A depth camera sits behind the front cover of a mobile robot. It works in infrared, and we want it hidden from view but not hindered.

The cover is 3 mm plastic and flat at this place. Its opening is a triangle standing on its point, 106 mm wide and 45 mm high, with sides at 45 degrees, upper corners of 5 mm radius and a lower one of 36 mm. Inside, the flat is 109 mm wide at 9 mm below the opening's upper edge, and narrower further down; past it the cover curves back. The camera's face is parallel to the flat, 8.7 mm behind the cover's outer surface. Its four lenses lie in a row, 10 mm below the opening's upper edge and within 35 mm of the middle.

Nothing may stand proud of the cover, which is wiped with disinfectant. The pane bears only a cleaner's thumb. We need 200 a year.

Black acrylic that passes infrared answers both wishes: the camera sees out, and nobody sees in. The pane is flat, so it is laser cut from sheet, which also leaves a clean edge. Alcohol crazes acrylic, first of all at such an edge, where the heat leaves stress. So the panes must be annealed at 80 °C before they are bonded, and the robot's instructions must ask for a disinfectant without alcohol here.

It is bonded to the inside of the cover, where nothing stands proud, and the glued border holds it against a thumb. The outline follows the opening, 2 mm larger all round, for a glue land that stays out of the lenses' view. That makes it about 110 × 49 mm.

The flat leaves no room for a wider land. With 3.5 mm the pane does not seat: near its upper corners it reaches 1.2 mm past the flat on each side and runs 0.3 mm into the cover's curved wall. With 2 mm it ends 0.5 mm inside the flat, and its border still has about 500 mm² of glue, which a thumb of 100 N loads with 0.2 N/mm².

Thickness is bounded by the camera. Behind the 3 mm wall there are 5.7 mm; a 2 mm sheet leaves 3.7 mm of air, so a pressed pane does not touch the lenses. A pane close to the camera also sends less of its own infrared light back into it. No holes or screws are needed.

The model, in CadQuery:

```python
"""Window. The pane lies flat: x runs across, y up the cover's flat, and z = 0 is the face toward the camera.

The origin is 7.8 below the opening's lowest point. facet_z, window_top and window_apex are heights over the floor.
"""

import math
import cadquery as cq

facet_z, facet_lean = 190, 9
window_top = 242.5
window_apex = 183
window_chin_r = 36
window_corner_r = 5
window_lap = 2  # the pane ends 0.5 inside the cover's flat
pane_t = 2


def make_window():
    slant = math.cos(math.radians(facet_lean))
    # the lap moves each side outward; the sides meet at 90 degrees in the apex
    top = (window_top - facet_z) / slant + window_lap
    apex = (window_apex - facet_z) / slant - window_lap * math.sqrt(2)
    return (
        cq.Workplane("XY")
        .polyline([(0, apex), (top - apex, top), (apex - top, top)])
        .close()
        .extrude(pane_t)
        .edges("|Z and >Y")
        .fillet(window_corner_r + window_lap)
        .edges("|Z and <Y")
        .fillet(window_chin_r + window_lap)
    )


result = make_window()
```
